A small robot's head is a servo that turns on its own horn. This piece spans the open top of the torso and carries that horn.

Datum: centre of the torso top, with z 0 on the top edges of the front and back walls; x across, y fore and aft, in mm.

- Walls: 1 mm thick, inner faces at y ±20.25, running the full width.
- Shoulder seats: at z 7, from x ±47.5 to ±59.5, with M2 threads at x ±53, y ±12.
- Horn: 20 mm disc at the centre, four M2 threads on a 14 mm circle. Its centre screw has a 7 mm washer head and goes in from below.
- Head: the lowest face of its case is 5.5 above the horn's seat and sweeps a 31 mm radius.
- Loads: 100 N straight down on the head; 1.7 N m about the vertical.
- The shop's narrowest brake die has a 4 mm opening.
- Yearly need: 1,000.

The push on the head should go into the walls and not hang from the shoulder screws. So the middle lies directly on both wall edges, 42.5 mm wide to cover them, and only the ends step up 7 mm to their seats. That step leaves 4 mm of flat between its two bends, which the narrow die can still form.

It is 1 mm 5052-H32, laser-cut and bent, 118 mm long. The risers stand 45 mm from the centre, clear of the head's 31 mm sweep.

Between the walls, 100 N gives 100 × 40.5 ÷ 4 = 1,010 N mm. Across the 86 mm flat, less its centre and screw holes, that averages about 83 MPa, against a yield of about 190. The stress gathers round the horn, though: I estimate that bare sheet starts to yield there from 56 N, and count on the screwed-on horn to spread the load. That needs a test.

An 8 mm hole lets the centre screw through.

CAD program (build123d, mm):

```python
"""Head bridge. A hat section from shoulder to shoulder. Its middle carries the head's horn, and lies on the edges of both torso plates."""

import math
from build123d import *

T = 1  # thickness of every frame piece
BEND_R = 1  # inside radius of every bend
CORNER = T + BEND_R  # from a square bend's outer face to where the flat begins
M2_CLEAR = 2.4
SERVO_H = 40.5
BOLT_R = 7
CENTRE_HOLE = 8
BRIDGE_HALF, BRIDGE_RISE, BRIDGE_W, BRIDGE_END = 45, 7, SERVO_H + 2 * T, 59  # the lowest step that clears the brake's die
BRIDGE_BOLT = (53, 12)
X = Vector(1, 0, 0)
Z = Vector(0, 0, 1)


def edge_at(origin, outward):
    """The plane of a flat's edge on z = 0: x runs along the edge and y points out of the sheet."""
    return Plane(origin, x_dir=Vector(outward).cross(Z), z_dir=Z)


def bend_axis(edge, angle):
    return Axis(edge.from_local_coords((0, 0, T + BEND_R if angle > 0 else -BEND_R)), edge.x_dir * math.copysign(1, angle))


def flange(edge, angle=90):
    """The plane of the flange that is bent up (down, if negative) from that edge."""
    hinge = bend_axis(edge, angle)
    turn = Axis((0, 0, 0), hinge.direction)
    return Plane(hinge.position + (edge.origin - hinge.position).rotate(turn, abs(angle)), x_dir=edge.x_dir, z_dir=edge.z_dir.rotate(turn, abs(angle)))


def bend(edge, spans, angle=90):
    """Bends the sheet over the spans of that edge, and gives the plane on which its flange is sketched."""
    for start, end in spans:
        with BuildSketch(Plane(edge.origin, x_dir=edge.x_dir, z_dir=-edge.y_dir)) as section:
            with Locations((start, 0)):
                Rectangle(end - start, T, align=Align.MIN)
        revolve(section.sketch, bend_axis(edge, angle), abs(angle))
    return flange(edge, angle)


def along(plane, distance):
    """The same plane, with its origin moved out along the flange."""
    return Plane(plane.origin + plane.y_dir * distance, x_dir=plane.x_dir, z_dir=plane.z_dir)


def outline(points, radii=None, mode=Mode.ADD):
    """A polygon in the open sketch; radii rounds the corners of those numbers."""
    with BuildSketch(mode=Mode.PRIVATE) as shape:
        turn = sum(a[0] * b[1] - a[1] * b[0] for a, b in zip(points, [*points[1:], points[0]]))
        Polygon(*(points if turn > 0 else points[::-1]), align=None)
        for corner, radius in (radii or {}).items():
            fillet(shape.vertices().sort_by_distance((*points[corner], 0))[0], radius)
    add(shape.sketch, mode=mode)


def both_sides(half):
    """The points of a right half, followed by their mirror images."""
    return [*half, *[(-x, y) for x, y in reversed(half) if x]]


def holes(points, diameter):
    with Locations(*points):
        Circle(diameter / 2, mode=Mode.SUBTRACT)


def bolt_circle(x=0, y=0):
    return [(x + BOLT_R, y), (x, y + BOLT_R), (x - BOLT_R, y), (x, y - BOLT_R)]


half, span = BRIDGE_HALF - CORNER, [(-BRIDGE_W / 2, BRIDGE_W / 2)]
wall, root = BRIDGE_RISE - T - 2 * BEND_R, BRIDGE_HALF + BEND_R
with BuildPart() as bridge:
    with BuildSketch():
        Rectangle(2 * half, BRIDGE_W)
        holes([(0, 0)], CENTRE_HOLE)
        holes(bolt_circle(), M2_CLEAR)
    extrude(amount=T)
    for side in (1, -1):
        riser = bend(edge_at((side * half, 0), side * X), span)
        with BuildSketch(riser):
            Rectangle(BRIDGE_W, wall, align=(Align.CENTER, Align.MIN))
        extrude(amount=T)
        with BuildSketch(bend(along(riser, wall), span, -90)):
            outline(both_sides([(BRIDGE_W / 2, 0), (BRIDGE_W / 2, BRIDGE_END - root)]), {1: 3, 2: 3})
            holes([(way * BRIDGE_BOLT[1], BRIDGE_BOLT[0] - root) for way in (1, -1)], M2_CLEAR)
        extrude(amount=T)

result = bridge.part
```
